Inside a transformer coil, a 100 V winding lies under an earthed copper foil. Design the insulation between them.

The coil is wound between two bobbin flanges 78 mm apart; take heights from the middle of that gap. The winding reaches ±33 mm, with insulating tape filling the 6 mm at each end. Its outside is 73.6 mm wide and 101.6 mm front to back, flat at the sides and bowed at both ends. The foil reaches ±35 mm.

At each side there is 19.2 mm from the winding to the core. The layers outside yours take 16.3 mm, and 1.7 mm must stay open.

Our rules ask for 8.2 mm of surface path from live metal to earthed metal, and a 2.5 kV test. The coil may reach 130 °C and is varnished after winding. An operator winds each coil singly, 2,000 a year.

Two things can fail here: the sheet itself, and the path round its edge.

The edge sets the width. The barrier fills the full 78 mm between the flanges, so a surface path must run 6 mm up the end tape, 0.5 mm over the barrier and 4 mm down to the foil, 10.5 mm in all. Cut to the foil's 70 mm, it would leave only 2 + 0.5 = 2.5 mm.

The thickness is 0.5 mm all round. At 2.5 kV that is 5 kV/mm, to be proved in the test. Of the 19.2 mm at the side, 19.2 − 16.3 − 0.5 = 2.4 mm stays open, above the 1.7 mm asked.

The material is a laminate of polyester fleece and film, rated for 130 °C. The film blocks the voltage and the fleece soaks up varnish, which bonds the layers. It is wound on from the roll, so it follows the winding's bowed ends without a former or a mould.

The part in CadQuery (millimetres):

```python
"""Inner barrier."""

import cadquery as cq

CORE_W = 168
STACK = 72
TONGUE = CORE_W / 3
WINDOW_H = CORE_W / 2
BOBBIN_H, FLANGE_T = WINDOW_H - 0.4, 2.8
TUBE_WALL = 2.3
TUBE_R = 3
TUBE_X, TUBE_Y = TONGUE / 2 + TUBE_WALL, STACK / 2 + TUBE_WALL
COIL_H = BOBBIN_H - 2 * FLANGE_T
BARRIER_T = 0.5
SECONDARY = (6.5, 4, 8)  # the winding's build on the bobbin's tube, its further bow in front, and behind, over its leads' joints


def oval(outline, grow=0):
    """A turn lies tight on the corners and through the windows, and bows out at both ends."""
    build, front, rear = outline
    x, y = TUBE_X - TUBE_R, TUBE_Y - TUBE_R
    return (
        cq.Workplane("XY")
        .moveTo(-x, -y)
        .threePointArc((0, -y - front), (x, -y))
        .lineTo(x, y)
        .threePointArc((0, y + rear), (-x, y))
        .close()
        .offset2D(TUBE_R + build + grow)
    )


height = COIL_H
inside = oval(SECONDARY).extrude(height / 2, both=True)
outside = oval(SECONDARY, BARRIER_T).extrude(height / 2, both=True)

result = outside.cut(inside)
```
